- The lower half of a band round an action camera, which tilts from 20 degrees up to straight down.
- Datum: the tilt axis is x, with the origin at the band's middle; y points back, z up.
- Upper half: 78 mm wide and 30 mm deep, ending just above z = 0.
- Pivot discs, 25 mm across, lie outside at x = ±39. Each has M2 screws at y = ±5.5, z = −5.5, into a 2 mm thick nut plate inside.
- Camera: 69 mm wide, from y = −17 to 9, underside at z = −28.8, on a 2 mm pad. It goes in from the front. A 10 mm strap, centred at y = 4, passes round it and under the floor.
- The camera must not slide out under the strap.
- Load: about 30 N in a hard landing.
- Ground: 57 mm below the axis.
- 300 a year.

Three hundred a year doesn't earn a press tool, so the base is a laser-cut blank of 1.2 mm 5052, a sheet that bends well. Two bends of 6 mm inside radius make the band. It is 75.6 mm wide inside, which leaves 1.3 mm between the camera and each nut plate.

A strap alone would let the camera creep forward when it looks down. The floor's front edge therefore turns up as a lip, 56 mm wide, and an 8 mm tongue turns up behind the camera. Each stands 4 mm above the floor, so it catches the camera by 2 mm, with 0.2 mm of play. The lip also stiffens the front edge. Reliefs beside the tongue keep its bend from tearing the floor.

Two windows, 19 × 25 mm, leave a 20 mm web that the strap passes under. Smaller windows lighten the sides. The edges stop 0.2 mm below the axis, so the halves never fight over the discs.

CAD program (build123d, mm):

```python
"""Cage base. The lower half of the band. The camera sits between its front lip and its rear stop, and so can't slide out under the strap."""

from build123d import *

M2_CLEAR = 2.2
CAGE_W, CAGE_H, CAGE_DEPTH, CAGE_T, CAGE_BEND_R, CAGE_GAP = 78, 64, 30, 1.2, 6, 0.2
CAGE_WINDOW, CAGE_WINDOW_X, SIDE_WINDOW, SIDE_WINDOW_Z = (19, 25), 19.5, (10, 25), 17
LIP_W, LIP_H, LIP_R, LIP_PLAY = 56, 4, 1.2, 0.2  # the floor's front edge, turned up before the camera
STOP_W, STOP_RELIEF = 8, 1.2  # behind the camera
DISC_SCREWS = 11
CAMERA = (69, 26, 51)
CAMERA_FRONT = -17
QUARTERS = [(1, 1), (-1, 1), (-1, -1), (1, -1)]
DISC_POINTS = [(sx * DISC_SCREWS / 2, sy * DISC_SCREWS / 2) for sx, sy in QUARTERS]


def make_cage_half():
    """Half of the band round the camera, open upward; the tilt axis is x. Turned over, a window lets a finger to the shutter."""
    outer = CAGE_BEND_R + CAGE_T
    with BuildPart() as part:
        with BuildSketch(Plane.XZ):
            RectangleRounded(CAGE_W, CAGE_H, outer)
            RectangleRounded(CAGE_W - 2 * CAGE_T, CAGE_H - 2 * CAGE_T, CAGE_BEND_R, mode=Mode.SUBTRACT)
            with Locations((0, -CAGE_GAP)):
                Rectangle(CAGE_W + 2, CAGE_H, align=(Align.CENTER, Align.MIN), mode=Mode.SUBTRACT)
        extrude(amount=CAGE_DEPTH / 2, both=True)
        with BuildSketch():
            with Locations((CAGE_WINDOW_X, 0), (-CAGE_WINDOW_X, 0)):
                RectangleRounded(*CAGE_WINDOW, 3)
        extrude(amount=-CAGE_H, mode=Mode.SUBTRACT)
        with BuildSketch(Plane.YZ):
            with Locations((0, -SIDE_WINDOW_Z)):
                RectangleRounded(SIDE_WINDOW[1], SIDE_WINDOW[0], 3)
            with Locations(*DISC_POINTS[2:]):
                Circle(M2_CLEAR / 2)
        extrude(amount=CAGE_W, both=True, mode=Mode.SUBTRACT)
    return part.part


LIP_ROOTS = (CAMERA_FRONT - LIP_PLAY + LIP_R, CAMERA_FRONT + CAMERA[1] + LIP_PLAY - LIP_R)  # where the front lip and the rear stop leave the floor

(front, rear), floor = LIP_ROOTS, CAGE_T - CAGE_H / 2
with BuildPart() as part:
    add(make_cage_half())
    with BuildSketch(Plane.XY.offset(floor)):
        with Locations((0, CAGE_DEPTH / 2)):
            RectangleRounded(STOP_W + 2 * STOP_RELIEF, CAGE_DEPTH - 2 * (rear - STOP_RELIEF), STOP_RELIEF / 2 - 0.1)
    extrude(amount=-CAGE_T, mode=Mode.SUBTRACT)
    for width, root, way in ((LIP_W, front, -1), (STOP_W, rear, 1)):
        with BuildSketch(Plane.YZ):
            with Locations((root, floor + LIP_R)):
                Circle(LIP_R + CAGE_T)
                Circle(LIP_R, mode=Mode.SUBTRACT)
                Rectangle(LIP_H, LIP_H, align=(Align.MIN if way > 0 else Align.MAX, Align.MAX), mode=Mode.INTERSECT)
            with Locations((root + way * (LIP_R + CAGE_T / 2), floor + (LIP_R + LIP_H) / 2)):
                Rectangle(CAGE_T, LIP_H - LIP_R)
            with Locations((root - way * STOP_RELIEF / 2, floor - CAGE_T / 2)):
                Rectangle(STOP_RELIEF, CAGE_T)
        extrude(amount=width / 2, both=True)

result = part.part
```
